On a belt slide, the clamp on one belt end is pushed along by a screw to tension the belt. Design the piece on the driver's end that holds this screw and also meets the end buffers. x is from the rail's centre line, z from the belt's middle.

- **Driver's end face:** x 24 to 40, z -7.5 to 22, with M4 threads at (30, 9.5) and (30, 17.5). The clamp's T-slot opens in it, centred on z = 0: 6.4 mm high from x 24 to 26, then 10 mm high to x 32.5.
- **Tension screw:** M4, at (29.25, 0), square to that face.
- **Beam:** 9 mm high slit from x 20.5 to 22.5, with a 27 mm high channel behind it. The belt's back is at x = 11.2.
- **Buffers:** 8 mm across, at (16.3, ±8.6), with a steel stop between them. They must be met 6.35 mm from the driver's face.

The screw pushes the piece off the driver with up to 720 N. The buffers push it on with up to 925 N. It goes in from the beam's end. Dry. 1,000 a year.

Everything happens in one plane, so a flat plate does it, 6.35 mm thick to meet the buffers where asked. It is laser-cut from S355, drilled and tapped in a jig, and blackened.

Steel is chosen for the bending. The tension screw pushes 9.5 mm below the nearer fixing screw: 720 N x 9.5 mm on 6.5 mm of metal beside that hole is about 155 MPa. The M4 thread also gets the plate's full thickness.

A neck 7 mm high passes the slit with 1 mm above and below. Inside, it widens to a pad 25 mm high, from x 12.4 to 19.5, which spans both buffers and stays 1.2 mm off the belt. With 925 N on the pad, 7.7 mm from the driver's edge, the neck sees about 150 MPa. Corners are rounded to 1.8 mm, which eases the stress where the neck meets the pad.

The part in CadQuery (millimetres):

```python
"""Tension plate. Carries the tension screw, and reaches through the slit to meet the buffers; its face at y = 0 lies on the driver."""

import cadquery as cq

SIDE = 45  # the extrusion's square section
HALF = SIDE / 2  # also the height of the belt's middle
LEAD_IN = 0.3  # at the mouth of holes and bores
CLEAR = {2.5: 2.7, 3: 3.4, 4: 4.5, 5: 5.5, 6: 6.2}  # clearance holes, by metric screw size
GUIDE_H = 24
SEAT_Z = SIDE + GUIDE_H
LEG_X = (24, 40)
EAR_Z = -22.5
RISE = SEAT_Z - HALF
DRIVER_GAP, DRIVER_FOOT = 2, -7.5
SHOULDER_Z = RISE + EAR_Z - DRIVER_GAP
WAY_X = (26, 32.5)
WAY_MIDDLE = sum(WAY_X) / 2
ANCHOR_T, ANCHOR_X, ANCHOR_NECK, ANCHOR_R = 6.35, 35, 7, 1.8  # the tension plate, on the driver's end toward the drive
ANCHOR_SCREWS = [(30, 9.5), (30, 17.5)]
STRIKE_X = 12.4
BACK_X = 19.5
BACK_H = 25


def clear_hole(places, d):
    """A plain hole with its lead-in, at the open locations."""
    return places.cskHole(d, d + 2 * LEAD_IN, 90)


def anchor_corners():
    """The tension plate's outline in x and z, clockwise from its top."""
    upper = [(LEG_X[0], ANCHOR_NECK / 2), (BACK_X, ANCHOR_NECK / 2), (BACK_X, BACK_H / 2), (STRIKE_X, BACK_H / 2)]
    return [(ANCHOR_X, SHOULDER_Z), (ANCHOR_X, DRIVER_FOOT), (LEG_X[0], DRIVER_FOOT), *[(x, -z) for x, z in upper], *upper[::-1], (LEG_X[0], SHOULDER_Z)]


plate = (
    cq.Workplane("XZ")
    .polyline(anchor_corners())
    .close()
    .extrude(-ANCHOR_T)
    .edges("|Y")
    .fillet(ANCHOR_R)
)

# the outer face, with z and x as its local axes
plate = (
    plate.copyWorkplane(cq.Workplane("ZX", origin=(0, ANCHOR_T, 0)))
    .pushPoints([(z, x) for x, z in ANCHOR_SCREWS])
    .hole(CLEAR[4])
)
plate = clear_hole(plate.pushPoints([(0, WAY_MIDDLE)]), 4)

result = plate
```
